230 V mains reaches a slewing winch through a rotary connector on the slewing axis. A box under the winch has to hold that connector and enclose its wires.

Coordinates from the slewing axis, x forward, y sideways:
- The winch's flat underside closes the box. It has M5 threads, 12 mm deep, at x = ±25, y = −32, and a 20 mm cable hole at x = −10, y = 45.
- The connector screws in from below with M20×1.5, 8 mm long. Its 42 mm flange seats 50 mm below the winch.
- A 6 mm cable goes from the connector to the cable hole.
- The housing needs its own earth screw, M5, inside.
- A cabinet plate stands at y = 75.
- The connector's drag turns against the box at every slew, so it must sit firmly.

Dry indoor use; batch total 120 a year.

The connector wants a rigid M20 thread exactly on the axis, and the earth screw wants a deep thread too. A block of 6061 gives both in two set-ups, without tooling; a sheet box would need a welded nut and bracket.

The block is 80 × 118 × 50 mm, shifted 7 mm toward the cable hole, so it ends at y = 66, clear of the cabinet plate. A pocket, 68 × 74 mm, is milled from the top down to an 8 mm floor, just the connector's thread length. It reaches from y = −15 to 59 and so takes in both connector and cable hole.

The other end stays solid. Two 5.5 mm holes pass through its full height for M5 × 60 screws, which reach 10 mm into the winch and clamp on solid metal, so the box can't work loose. An M5 hole in the floor, beside the cable's path, takes the earth lug.

The model, in CadQuery:

```python
"""Junction box."""

import cadquery as cq

CLEAR = {3: 3.4, 4: 4.5, 5: 5.5, 6: 6.6, 8: 9, 10: 11, 12: 13.5, 16: 17.5, 20: 22}
POCKET_R = 12
JUNCTION_L, JUNCTION_W, JUNCTION_H, JUNCTION_R, JUNCTION_FLOOR, JUNCTION_Y = 80, 118, 50, 6, 8, 7
JUNCTION_AT = [(-25, -32), (25, -32)]
JUNCTION_EARTH = (22, 30)
JUNCTION_POCKET = (68, 74, 22)  # length, width, and its middle from the slewing axis

length, width, middle = JUNCTION_POCKET
pocket = (
    cq.Workplane("XY", origin=(0, middle, JUNCTION_FLOOR))
    .box(length, width, JUNCTION_H - JUNCTION_FLOOR, centered=(True, True, False))
    .edges("|Z")
    .fillet(POCKET_R)
)
box = (
    cq.Workplane("XY", origin=(0, JUNCTION_Y, 0))
    .box(JUNCTION_L, JUNCTION_W, JUNCTION_H, centered=(True, True, False))
    .edges("|Z")
    .fillet(JUNCTION_R)
    .cut(pocket)
    .faces(">Z")
    .workplane(origin=(0, 0, JUNCTION_H))
    .pushPoints([(0, 0)])
    .hole(20)
    .pushPoints(JUNCTION_AT)
    .hole(CLEAR[5])
    .pushPoints([JUNCTION_EARTH])
    .hole(5)
)

result = box
```
